An arc chute needs a front wall between the arc and the operator. Gas must still escape at top and bottom.

The wall joins two upright side boards, each 1.5 mm thick, with inner faces 22.5 mm apart. Each board has two slots, 2 mm wide and 5.8 mm high with round ends, centred 8.5 and 26.5 mm above the switch's shaft axis. The boards' front edges run from 1.5 to 33.5 mm above that axis. Four steel plates, staked to both boards, hold them together. They fan out behind the wall, the nearest about 3 mm from it.

The wall must not project beyond the boards' outer faces. It also sets the boards' distance, and it must not carry a leakage path after repeated arcs at 660 V. We need 150,000 a year.

The wall is a flat piece of 1.5 mm phenolic laminate, which insulates and does not melt in a short arc. It is routed, which leaves clean edges. Phenolic tracks easily, though, so leakage after repeated arcs must be tested.

The body is 22.5 mm wide, so its shoulders set the boards' spacing. It is 32 mm high, the full length of their front edges, and leaves top and bottom open for the gas.

Two tenons on each side are 5 mm high. They enter the 5.8 mm slots and end flush with the outer faces, 25.5 mm apart. At nominal size a square tenon only just fits the round-ended slot: its corners clear the rounds by 0.04 mm. Sheet over 1.6 mm thick would jam there, and 1.5 mm laminate commonly varies by more than 0.1 mm. The tenons must therefore be cut to 4.6 mm high before the wall is made, which gives the corners 0.15 mm. The boards are of the same laminate, and tenons 25.5 mm across would project from thin ones. They must therefore also be shortened to 25 mm across, which keeps them within boards down to 1.25 mm thick.

A router cannot cut a sharp inside corner. Each tenon root therefore has 1.6 mm round reliefs, so that the shoulders seat flat against the boards.

The part in CadQuery (millimetres):

```python
"""Chute wall. Lies flat."""

import cadquery as cq

CHUTE_W, BOARD_T = 25.5, 1.5
CHUTE_LOW = 1.5
CHUTE_TOP = 33.5
TENON_H = 5
TENON_Z = (8.5, 26.5)
RELIEF_D = 1.6
CHUTE_IN = CHUTE_W / 2 - BOARD_T

# Right half of the outline, from the bottom up
half = cq.Workplane("XY").moveTo(0, CHUTE_LOW).lineTo(CHUTE_IN, CHUTE_LOW)
for z in TENON_Z:
    low, high = z - TENON_H / 2, z + TENON_H / 2
    half = (
        half.lineTo(CHUTE_IN, low - RELIEF_D)
        .threePointArc((CHUTE_IN - RELIEF_D / 2, low - RELIEF_D / 2), (CHUTE_IN, low))
        .lineTo(CHUTE_W / 2, low)
        .lineTo(CHUTE_W / 2, high)
        .lineTo(CHUTE_IN, high)
        .threePointArc((CHUTE_IN - RELIEF_D / 2, high + RELIEF_D / 2), (CHUTE_IN, high + RELIEF_D))
    )
half = half.lineTo(CHUTE_IN, CHUTE_TOP).lineTo(0, CHUTE_TOP).close().extrude(BOARD_T)

wall = half.mirror("YZ", union=True)

result = wall
```
